Each jaw of an outdoor piercing connector needs its contacts kept dry, before and after they pierce the cables. One design should serve both jaws: 600,000 a year.

Datum: bolt axis, and the floor of the jaw's recess.
- Recess: 44.7 × 26.4 mm, from x = −23 to 21.7, corner radius 1 mm.
- Two blades, 3 mm thick, at y = ±9.8. Middle teeth stand 7.4 mm high at x = −16 (main) and 8.6 mm at x = 15 (branch); outer teeth up to 1.1 mm higher. Between them the blades rise to 8.7 mm. One jaw's branch teeth sit 0.5 mm further in.
- The blade slots widen at the floor to 4.2 × 41.2 mm, 2 mm deep, and must be plugged.
- A 13.2 mm sleeve round the bolt, and forks beside it, pass through toward the branch side.
- Between blades and bolt, one jaw has two barriers, 14 mm along x, 0.9 mm thick and 5.7 mm high, centred at x = 0, y = ±7.15. The other jaw's floor has drains, 4 mm along x and 1.9 mm wide, centred at x = ±16.8, y = ±1.5, which must not be closed.
- Main 11.2 to 17.7 mm, branch 4.75 to 11.2 mm. A thin main must find its teeth.
- The two seals face each other, one turned over about x.
- It must hold contact grease.

EPDM stands weather and stays elastic, and moulding forms the blind blade pockets from the back. The pockets are 2.7 mm wide on 3 mm blades, so the seal holds itself. They follow both tooth positions, which lets one part fit either jaw, and they keep the grease at the teeth. EPDM swells in mineral oil and other hydrocarbons, so the grease must have a silicone or polyglycol base.

Four pads cover the teeth with at least 0.8 mm of rubber. The teeth pierce it, and the pad is then squeezed round each puncture. Hollows in the pads centre the cables.

Collars 1.4 mm high plug the widened slots. Each wall is 0.85 mm thick in a gap of 0.6 mm, a squeeze of 29 %.

Two ramps at 42 degrees push a thin main back onto its teeth. They stand at y = −10.2 and 7.9 and are 2 mm wide, so those of the turned-over seal pass them with 0.3 mm to spare. The middle is open toward the branch for sleeve, forks and drains, and wider at the barriers. The drains on the main's side are not yet free: they run from x = −18.8 to −14.8, but the opening starts at x = −16 and leaves only 1.2 of their 4 mm open. It must start at x = −19, which still leaves a 4 mm web at the seal's end.

The part in CadQuery (millimetres):

```python
"""Seal. Z is the bolt's axis, and the floor of the jaw's recess lies at z = 12.5, not at 0."""

from math import radians, tan
import cadquery as cq

DRAFT = 0.5
EDGE_R, SOFT_R = 0.5, 0.4
THROUGH = 40
MAIN_X, BRANCH_X = -16, 15
GROOVE_R = 11
MAIN_FLOOR = 13.2
SEAT_Z, SEAT_X, SEAT_HALF, SEAT_R = 12.5, (-23, 21.7), 13.2, 1  # the seal's recess
PIVOT_Z = 26.5
UPPER_BRANCH_FLOOR = 14
WELL_HALF = 6.7
BARRIER = (14, 0.9)  # between the blades and the bolt
BLADE_Y, BLADE_T = 9.8, 3
BLADE_BACK, BLADE_SIDE, BLADE_END, BLADE_CHAMFER, BLADE_R = 8.4, 18, 4.5, 2.4, 0.6
KEEL_X = 12.5
KEEL_Z = 6.4
BRIDGE = [(9.7, 19.4, 2), (5.5, 21.2, 3), (-5.5, 21.2, 3), (-11, 18.4, 2.5)]
MAIN_TEETH = (19.9, 2.7, 0.7, 0.2, 0)
BRANCH_TEETH = (21.1, 2.2, 0.8, 1.2, 5)  # the lands of both jaws meet before a thin branch is cut
TOOTH_TIP = 0.2
ROCK_SHIFT = 0.5  # the upper branch teeth stand further in, to meet the lower ones when the jaw is rocked
PADS = [(MAIN_X, 21, 8, 5, 22.2), (BRANCH_X, 22.5, 5.4, 5.3, 24.9)]
PAD_Y, PAD_T, PAD_TOP_T, PAD_FLANK, LINER, SEAL_TOP = 10, 6, 5.4, 17, 0.8, 18
COVER, SEAL_GRIP = 1.1, 0.3  # over and on the blades
RAMP_FOOT, RAMP_RUN, RAMP_SLOPE = (-12, 22), 3.4, 42  # ramps that push a thin main back onto its teeth
RAMP_Y, RAMP_T = (-10.2, 7.9), 2  # staggered, so that those of the two jaws pass each other
GLAND_GAP = 0.6
GLAND_R = 0.8
COLLAR_H = 1.4
COLLAR_OVER = (0.5, 0.2)


def both_sides(*points):
    """A symmetric outline from its right half."""
    return [*points, *((-u, *rest) for u, *rest in reversed(points))]


def plate(points, y, thickness):
    """A plate with this (x, z) outline, centred on y."""
    return cq.Workplane("XZ", origin=(0, y + thickness / 2, 0)).polyline(points).close().extrude(thickness)


def grooves(branch_floor, lining=0):
    """The two cable grooves."""
    return (
        cq.Workplane("XZ", origin=(0, THROUGH / 2, 0))
        .pushPoints([(MAIN_X, MAIN_FLOOR + GROOVE_R), (BRANCH_X, branch_floor + GROOVE_R)])
        .circle(GROOVE_R - lining)
        .extrude(THROUGH)
    )


def seal_seat(top):
    """The recess that a seal lies in."""
    outline = cq.Sketch().rect(SEAT_X[1] - SEAT_X[0], 2 * SEAT_HALF).vertices().fillet(SEAT_R)
    return (
        cq.Workplane("XY", origin=(sum(SEAT_X) / 2, 0, SEAT_Z))
        .placeSketch(outline)
        .extrude(top - SEAT_Z, taper=-DRAFT)
    )


def rounded(corners):
    """A face from corners (x, y, radius)."""
    points = [corner[:2] for corner in corners]
    shape = cq.Sketch().polygon([*points, points[0]])
    for x, y, radius in corners:
        if radius:
            shape = shape.reset().vertices(cq.selectors.NearestToPointSelector((x, y, 0))).fillet(radius)
    return shape.reset()


def tooth_row(x, tip_z, pitch, rise, land, slope):
    """The corners of three teeth's tips."""
    tips = both_sides((pitch + land, rise), (pitch, rise), (TOOTH_TIP / 2, 0))
    return [(x + u, tip_z + v - u * tan(radians(slope)), 0) for u, v in tips]


def blade_blank(shift=0):
    """The corners of a blade before its gullets are cut."""
    left, right = MAIN_X - BLADE_END, BRANCH_X + BLADE_END
    main = tooth_row(MAIN_X, *MAIN_TEETH)
    branch = tooth_row(BRANCH_X - shift, *BRANCH_TEETH)
    back = both_sides((KEEL_X, BLADE_BACK, SOFT_R), (KEEL_X, KEEL_Z, BLADE_R))[::-1]
    return [(left, BLADE_SIDE, BLADE_R), (left, BLADE_BACK + BLADE_CHAMFER, BLADE_R), (left + BLADE_CHAMFER, BLADE_BACK, BLADE_R), *back,
            (right - BLADE_CHAMFER, BLADE_BACK, BLADE_R), (right, BLADE_BACK + BLADE_CHAMFER, BLADE_R), (right, BLADE_SIDE, BLADE_R),
            *branch, *BRIDGE, *main]


def blade_slots(shift=0, width=BLADE_T, rounding=0.6):
    """The slots for two blades. rounding: their radii against the blades'."""
    outline = rounded([(x, z, radius * rounding) for x, z, radius in blade_blank(shift)])
    return (
        cq.Workplane("XZ", origin=(0, BLADE_Y + width / 2, 0))
        .placeSketch(outline)
        .extrude(width)
        .mirror("XZ", union=True)
    )


def seal_slots():
    """The blind pockets in a seal, which hug the blades of either jaw and keep the grease in their gullets."""
    lower, upper = [blade_slots(shift, BLADE_T - SEAL_GRIP, rounding=1.4) for shift in (0, ROCK_SHIFT)]
    return lower.union(upper)


def glands(depth, longer=0, wider=0):
    """The widened mouths of the blades' slots, or the seal's collars that plug them."""
    return (
        cq.Workplane("XY", origin=(0, 0, SEAT_Z))
        .pushPoints([((MAIN_X + BRANCH_X) / 2, y) for y in (-BLADE_Y, BLADE_Y)])
        .rect(BRANCH_X - MAIN_X + 2 * (BLADE_END + GLAND_GAP) + longer, BLADE_T + 2 * GLAND_GAP + wider)
        .extrude(-depth)
        .edges("|Z")
        .fillet(GLAND_R)
    )


crest_x, crest_z = RAMP_FOOT[0] + RAMP_RUN, RAMP_FOOT[1] + RAMP_RUN * tan(radians(RAMP_SLOPE))

pad_section = (
    cq.Workplane("YZ", origin=(-THROUGH, 0, 0))
    .polyline([(PAD_Y + u, z) for u, z in both_sides((PAD_T / 2, SEAT_Z), (PAD_TOP_T / 2, PIVOT_Z))])
    .close()
    .extrude(2 * THROUGH)
)
pads = cq.Workplane("XY")
for x, floor, radius, half, horn in PADS:
    corners = both_sides((half + (horn - SEAT_Z) * tan(radians(PAD_FLANK)), SEAT_Z), (half, horn))
    points = [(x + u, z) for u, z in corners]
    profile = (
        cq.Sketch()
        .polygon([*points, points[0]])
        .push([(x, floor + radius)])
        .circle(radius, mode="s")
        .reset()
        .vertices(">Y")
        .fillet(EDGE_R)
        .reset()
    )
    pad = (
        cq.Workplane("XZ")
        .placeSketch(profile)
        .extrude(-SEAT_HALF)
        .intersect(pad_section)
        .edges()
        .filter(lambda e: abs(e.Center().y - PAD_Y) > PAD_T / 3 and e.Center().z > MAIN_FLOOR)
        .fillet(SOFT_R)
    )
    pads = pads.union(pad)
pads = pads.intersect(seal_seat(PIVOT_Z)).mirror("XZ", union=True)

seal = seal_seat(SEAL_TOP).cut(grooves(UPPER_BRANCH_FLOOR, LINER))

# ridges over the blades' bridges
crown = [(BRANCH_X, SEAL_TOP), *BRIDGE[1:-1], (MAIN_X, SEAL_TOP)]
ridge = [(MAIN_X, SEAT_Z), (BRANCH_X, SEAT_Z), *((x, z + COVER) for x, z, *_ in crown)]
for y in (-BLADE_Y, BLADE_Y):
    seal = seal.union(plate(ridge, y, BLADE_T + 2 * COVER))

# ramps behind the main's inner horns
ramp = [RAMP_FOOT, (RAMP_FOOT[0], SEAT_Z), (crest_x + COVER, SEAT_Z), (crest_x + LINER, crest_z), (crest_x, crest_z)]
for y in RAMP_Y:
    seal = seal.union(plate(ramp, y, RAMP_T))

seal = seal.union(pads)

# opening for the sleeve, forks, drains and barriers
opening = (
    cq.Workplane("XY")
    .center(MAIN_X + THROUGH, 0)
    .rect(2 * THROUGH, 2 * WELL_HALF)
    .extrude(PIVOT_Z)
    .edges("|Z")
    .fillet(SEAT_R)
    .union(cq.Workplane("XY").rect(BARRIER[0], 2 * (WELL_HALF + BARRIER[1])).extrude(PIVOT_Z))
)
seal = seal.cut(opening).union(glands(COLLAR_H, *COLLAR_OVER)).cut(seal_slots())

result = seal
```
